The filament feed of a 3D printer needs a driven gear for its 8 mm feed shaft. The pinion is stainless steel, module 1, with 15 teeth, a 20 degree pressure angle and a profile shift of 0.3. Its axis is 41.8 mm away, and the ratio should be about 4.5. Distances along the shaft count from the face of a 608 bearing, whose inner ring is 12.5 mm across: the pinion's teeth reach from 10.5 to 19.5 mm, the shaft ends at 19 mm, and a 3 x 18 mm cross pin sits at 6 mm. Up to 7.5 mm the gear turns inside a 22.6 mm hole in the housing, and screw heads stand out to 9.7 mm round it. Torque is 0.8 N m running and 1.2 N m at peak, at 14 rev/min, unlubricated. Needed: 50 a year.

At 41.8 mm centres, less the pinion's 0.3 mm shift, the tooth numbers must add up to 83. That gives 68 teeth and a ratio of 4.53. Acetal runs dry against stainless steel and carries the load easily: 1.2 N m at 34 mm radius is 35 N, about 10 MPa at the root of an 8 mm wide tooth. The blank is turned and then hobbed on its bore, so the teeth run true to the shaft.

The teeth start 11 mm from the bearing, 1.3 mm clear of the screw heads. A 19 mm hub bridges that distance inside the housing's hole and holds the cross pin. Each side of the hub presses on the pin with about 90 N over 5 x 3 mm, or 6 MPa. A 12 mm boss, 1 mm high, touches only the bearing's inner ring. Six 12 mm holes on a 42 mm circle take out nearly 8 g. The outer end of the bore is widened to 12 mm for 3 mm.

The part in CadQuery (millimetres):

```python
"""Large gear."""

from math import acos, cos, pi, radians, sin, tan
import cadquery as cq

MODULE = 1
WHEEL_TEETH = 68
BACKLASH = 0.1
WHEEL_HOLE_D, WHEEL_PCD, WHEEL_BORE = 12, 42, (12, 3)
WHEEL_T, WHEEL_HUB, WHEEL_BOSS = 8, (19, 10), (12, 1)
CROSS_PIN_D, CROSS_PIN_Z = 3, 6  # a spring pin through hub and shaft carries the torque
FEED_D = 8


def gear_outline(teeth, shift=0):
    """Involute teeth of 20 degrees, one of them on +x."""
    pressure, pitch = radians(20), MODULE * teeth / 2
    base, root, tip = pitch * cos(pressure), pitch + (shift - 1.25) * MODULE, pitch + (shift + 1) * MODULE
    involute = lambda a: tan(a) - a
    half = lambda r: (MODULE * (pi / 2 + 2 * shift * tan(pressure)) - BACKLASH) / (2 * pitch) + involute(pressure) - involute(acos(min(base / r, 1)))
    low = root + 0.3 * MODULE
    middle = (low + tip) / 2
    root_half = half(low) + 0.2 * MODULE / root
    point = lambda r, a: (r * cos(a), r * sin(a))
    outline = cq.Workplane("XY")
    for k in range(teeth):
        a = 2 * pi * k / teeth
        start = point(root, a - root_half)
        outline = outline.lineTo(*start) if k else outline.moveTo(*start)
        outline = (
            outline.lineTo(*point(low, a - half(low)))
            .threePointArc(point(middle, a - half(middle)), point(tip, a - half(tip)))
            .threePointArc(point(tip, a), point(tip, a + half(tip)))
            .threePointArc(point(middle, a + half(middle)), point(low, a + half(low)))
            .lineTo(*point(root, a + root_half))
        )
    return outline.close()


WHEEL_FACE = WHEEL_BOSS[1] + WHEEL_HUB[1]

boss = cq.Workplane("XY").circle(WHEEL_BOSS[0] / 2).extrude(WHEEL_BOSS[1])
hub = cq.Workplane("XY", origin=(0, 0, WHEEL_BOSS[1])).circle(WHEEL_HUB[0] / 2).extrude(WHEEL_HUB[1])
cross_pin = cq.Workplane("YZ").center(0, CROSS_PIN_Z).circle(CROSS_PIN_D / 2).extrude(WHEEL_HUB[0], both=True)

wheel = (
    gear_outline(WHEEL_TEETH)
    .extrude(WHEEL_T)
    .translate((0, 0, WHEEL_FACE))
    .union(hub)
    .union(boss)
    .copyWorkplane(cq.Workplane("XY", origin=(0, 0, WHEEL_FACE + WHEEL_T)))
    .cboreHole(FEED_D, *WHEEL_BORE)
    .copyWorkplane(cq.Workplane("XY", origin=(0, 0, WHEEL_FACE + WHEEL_T)))
    .polarArray(WHEEL_PCD / 2, 0, 360, 6)
    .hole(WHEEL_HOLE_D, WHEEL_T)
    .cut(cross_pin)
)

result = wheel
```
